- Keeps the inner rings of two small ball bearings apart on a crank post, and turns with them at up to 300 rpm.
- Bearings: 688, 8 x 16 x 5 mm, with inner rings 10.6 mm across. The gap between them is 4 mm; measure heights from the lower bearing's top face.
- Post: 7.99 mm across, with a 0.4 mm chamfer at its tip. It enters from below after bearings and spacer are already in their cup. An M5 screw on its end then clamps both inner rings through this part.
- Cup: 15.99 mm bore round the gap. It doesn't turn with the post.
- A circlip in the cup fills the height from 3 to 4 mm, and its bore is 12.6 mm.
- The lower bearing is pressed in until it meets this part.
- -10 to 40 °C, with occasional damp.
- 9,000 a year, three in each machine.

This ring has to pass the screw's clamp force between two inner rings, and it must already be in line when the post arrives. It is turned from 303 stainless, which cuts cleanly and doesn't rust.

The body is 4 mm high, which sets the lower bearing's place. At 10.5 mm across it touches only the 10.6 mm inner rings. Its 8.2 mm bore slips over the post.

A thin rim, 15.6 mm across and 0.8 mm thick, centres it in the cup to within 0.2 mm. The post's chamfer can pick up that error. Without the rim the spacer could slide about 1 mm sideways inside the circlip and block the post.

Once on the post, the spacer can move only 0.1 mm off centre, so the rim turns without touching the cup. It sits at mid-height, 0.6 mm below the circlip.

The model, in FreeCAD:

```python
"""Inner spacer. Its rim keeps it in line in the cup until the post passes through."""

import FreeCAD as App
import Part
from FreeCAD import Vector

POST_BEARING_W, CUP_SPAN = 5, 14  # 688; over both bearings of a cup, which take the tray's bending as a couple
INNER_SPACER_D, INNER_SPACER_BORE, INNER_SPACER_H, PILOT_RIM_D, PILOT_RIM_H = 10.5, 8.2, CUP_SPAN - 2 * POST_BEARING_W, 15.6, 0.8

spacer = Part.makeCylinder(INNER_SPACER_D / 2, INNER_SPACER_H)
rim = Part.makeCylinder(PILOT_RIM_D / 2, PILOT_RIM_H, Vector(0, 0, (INNER_SPACER_H - PILOT_RIM_H) / 2))
bore = Part.makeCylinder(INNER_SPACER_BORE / 2, INNER_SPACER_H + 2, Vector(0, 0, -1))

result = spacer.fuse(rim).cut(bore).removeSplitter()
Part.show(result)
```
